This is the left post of a delivery robot's mast. Heights are from its lower end, on the floor tray; its top is at 1728 mm.
- Two foot plates, 30 mm apart and 60 mm deep, grip it by M6 bolts in pairs 38 mm apart at 17, 85, 141, 196 and 251. Two 8 mm nuts stand in from the outer plate at 49.
- Head beam on the inner side: M4 screws right through, in pairs 38 mm apart at 1566, 1606 and 1646.
- Front: M5 screws at 1102, 1384, 1666 and 1710.
- Flat-lying parts on M4 screws: rear at 805, 829, 1022, 1060, 1129, 1299, 1469, 1626, 1681 and 1719; outer side in pairs at 1041 and 1700.
- A 6 mm harness runs up inside, entering at 49 and leaving at 1586 on the inner side, through grommets in the neighbouring sheets, whose lips, 21.4 and 17.4 mm across, stand 2 mm into the post's wall.
- Bending 240 N m fore and aft; 100 a year.

The harness wants a hollow post and the feet leave 30 x 60 mm, which is a stock tube. I take 60 x 30 x 2 in 6063-T6, sawn to 1728 mm and drilled in a jig, so every hole is placed from one end. Less the bolt holes, its section modulus is 4.1 cm3, and 240 N m gives 59 MPa.

Bolts through a 2 mm wall would crush it. The foot bolts therefore get 12.2 mm holes through both sides for spacer sleeves, and the beam's screws 8.2 mm holes for smaller ones.

All other screws reach one wall only, where no nut can be held, so those holes take blind rivet nuts. The M4 ones are countersunk, so that panels lie flat. The two harness ports are 25 and 21 mm wide, which leaves room for the grommets' lips. Two 9 mm holes clear the foot plate's nuts. The post has no breather, as air passes the 6 mm harness in the grommets' 15 and 12 mm bores. A 6 mm hole in the front just above the feet, in the face that bending stresses most, would raise 45 MPa (240 N m on the whole tube's 5.3 cm3) about threefold at its edge, to some 135 MPa.

CAD program (FreeCAD, mm):

```python
"""Left upright."""

import math
import FreeCAD as App
import Part
from FreeCAD import Vector

CLINCH = {4: (5.4, 7.9, 2), 6: (8.7, 11, 4)}  # self-clinching nuts: shank, body, height
SKIRT_Z = 108
TRAY_T = 3
FLOOR_Z = SKIRT_Z + TRAY_T
RIB_T = 3
FOOT_ROWS_LOW = (128, 196)
FOOT_ROWS_HIGH = (252, 307, 362)
UPRIGHT_W, UPRIGHT_D, UPRIGHT_WALL, TOP_Z = 30, 60, 2, 1839
PAIR = 38  # between the two screws of a row on an upright, and of a strap loop
SLEEVE_D = 12
BEAM_SLEEVE_D = 8
SLEEVE_PLAY = 0.2
FLUSH_NUT_HOLE = 6
FLUSH_NUT_HEAD = 8
MAST_PORT_Z, BEAM_PORT_Z = 160, 1697
BEAM_T = 1.5
BEAM_ROWS = (1677, 1717, 1757)
BACK_ROWS = (1240, 1410, 1580, 1737)
SPACER_Z = (1213, 1495, 1777, 1821)
RIVNUT_HOLE = 7
LOOP_Z = 160
LOOP_MAST_Z = (1152, 1811)
CRADLE_SCREW_Z = (916, 940)


def front(z):
    """A place on an upright face: a point and the direction out of the face."""
    return Vector(0, -UPRIGHT_D / 2, z - FLOOR_Z), Vector(0, -1, 0)


def rear(z):
    return Vector(0, UPRIGHT_D / 2, z - FLOOR_Z), Vector(0, 1, 0)


def outer(y, z):
    return Vector(UPRIGHT_W / 2, y, z - FLOOR_Z), Vector(1, 0, 0)


def inner(y, z):
    return Vector(-UPRIGHT_W / 2, y, z - FLOOR_Z), Vector(-1, 0, 0)


PAIR_Y = (-PAIR / 2, PAIR / 2)
UPRIGHT_HOLES = [face(y, z) for face in (outer, inner) for z in FOOT_ROWS_LOW + FOOT_ROWS_HIGH for y in PAIR_Y]
BEAM_SCREWS = [face(y, z) for face in (outer, inner) for z in BEAM_ROWS for y in PAIR_Y]
BACK_NUT_Z = [z + y for z in LOOP_MAST_Z for y in PAIR_Y] + list(BACK_ROWS)
FLUSH_NUTS = [outer(y, z) for z in LOOP_MAST_Z for y in PAIR_Y] + [rear(z) for z in BACK_NUT_Z + list(CRADLE_SCREW_Z)]
BASE_GROMMET, BEAM_GROMMET = (20, 15, 25, RIB_T), (16, 12, 21, BEAM_T)


def holes(places, d, depth=2 * UPRIGHT_WALL):
    """Holes through the wall that each place lies on."""
    return [Part.makeCylinder(d / 2, 2 * depth, point - out * depth, out) for point, out in places]


def countersinks(places, d):
    """90 degree countersinks, d wide at the face."""
    return [Part.makeCone(d / 2, 0, d / 2, point, out * -1) for point, out in places]


height = TOP_Z - FLOOR_Z
upright = Part.makeBox(UPRIGHT_W, UPRIGHT_D, height, Vector(-UPRIGHT_W / 2, -UPRIGHT_D / 2, 0))
bore = Part.makeBox(UPRIGHT_W - 2 * UPRIGHT_WALL, UPRIGHT_D - 2 * UPRIGHT_WALL, height + 2,
                    Vector(-UPRIGHT_W / 2 + UPRIGHT_WALL, -UPRIGHT_D / 2 + UPRIGHT_WALL, -1))
upright = upright.cut(bore)

cutters = holes(UPRIGHT_HOLES, SLEEVE_D + SLEEVE_PLAY)
cutters += holes(BEAM_SCREWS, BEAM_SLEEVE_D + SLEEVE_PLAY)
cutters += holes(FLUSH_NUTS, FLUSH_NUT_HOLE)
cutters += holes([outer(y, LOOP_Z) for y in PAIR_Y], math.ceil(CLINCH[4][1] + 1))  # room for the foot plate's nuts
cutters += holes([front(z) for z in SPACER_Z], RIVNUT_HOLE)
# the harness runs in the left one
cutters += holes([inner(0, MAST_PORT_Z)], BASE_GROMMET[2])
cutters += holes([inner(0, BEAM_PORT_Z)], BEAM_GROMMET[2])
upright = upright.cut(cutters)

# Those of the flush rivet nuts are countersunk
upright = upright.cut(countersinks(FLUSH_NUTS, FLUSH_NUT_HEAD))

result = upright
Part.show(result)
```
